A 750 kg battery tray rolls out of the side of our transfer cart on two roller tracks. Design the support that carries one track from the bay's end wall.

Take the wall's face and the underside of the track as datums. The track is 610 mm long and 40 mm wide, and its middle line runs 120 mm from the wall. Three M8 screws hold it from above, in the middle and 280 mm to each side. The steel wall ends 15 mm above the track's underside. A guide bar will be welded on top of your part, 65 mm above that datum. A runner on the tray passes 32 mm from the wall, just under the guide.

There is 740 mm of room along the wall. Half the tray's weight, 3.7 kN, rests here. As the tray is drawn out, nearly all of that moves to the last roller. Yearly need: 60.

The part needs a flat shelf and an upright to weld to the wall, so an angle section gives the whole shape. I saw 700 mm of 150 × 75 × 10 mm angle in S235.

The 150 mm leg is the shelf. It ends 10 mm beyond the track's outer edge. The 75 mm leg stands against the wall and reaches the guide's level, 65 mm above the shelf. It overlaps the wall by 50 mm for welding, and the tray's runner passes it with 22 mm to spare.

The worst moment comes with the tray drawn out. If only 200 mm of the shelf takes the load, the root sees 3,700 × 110/(200 × 10²/6) = 122 MPa, about half of yield.

Three M8 holes are tapped straight through the 10 mm shelf, so no nuts are needed below. They are drilled after welding, which keeps both tracks in line.

The part in build123d (millimetres):

```python
"""Rail. The wall's face is at Y = 0, the underside of the track at Z = 10."""

from build123d import *

RAIL_W = 150
RAIL_H = 75
RAIL_T = 10
RAIL_L = 700
RAIL_HOLES, RAIL_GAUGE = (-280, 0, 280), 120


def angle_bar(w, h, t, length):
    """Angle section along X, its heel on the axis."""
    with BuildPart() as bar:
        with BuildSketch(Plane.YZ):
            Rectangle(w, t, align=Align.MIN)
            Rectangle(t, h, align=Align.MIN)
        extrude(amount=length / 2, both=True)
    return bar.part


with BuildPart() as rail:
    add(angle_bar(RAIL_W, RAIL_H, RAIL_T, RAIL_L))
    with Locations(*[(x, RAIL_GAUGE) for x in RAIL_HOLES]):
        Hole(8 / 2)

result = rail.part
```
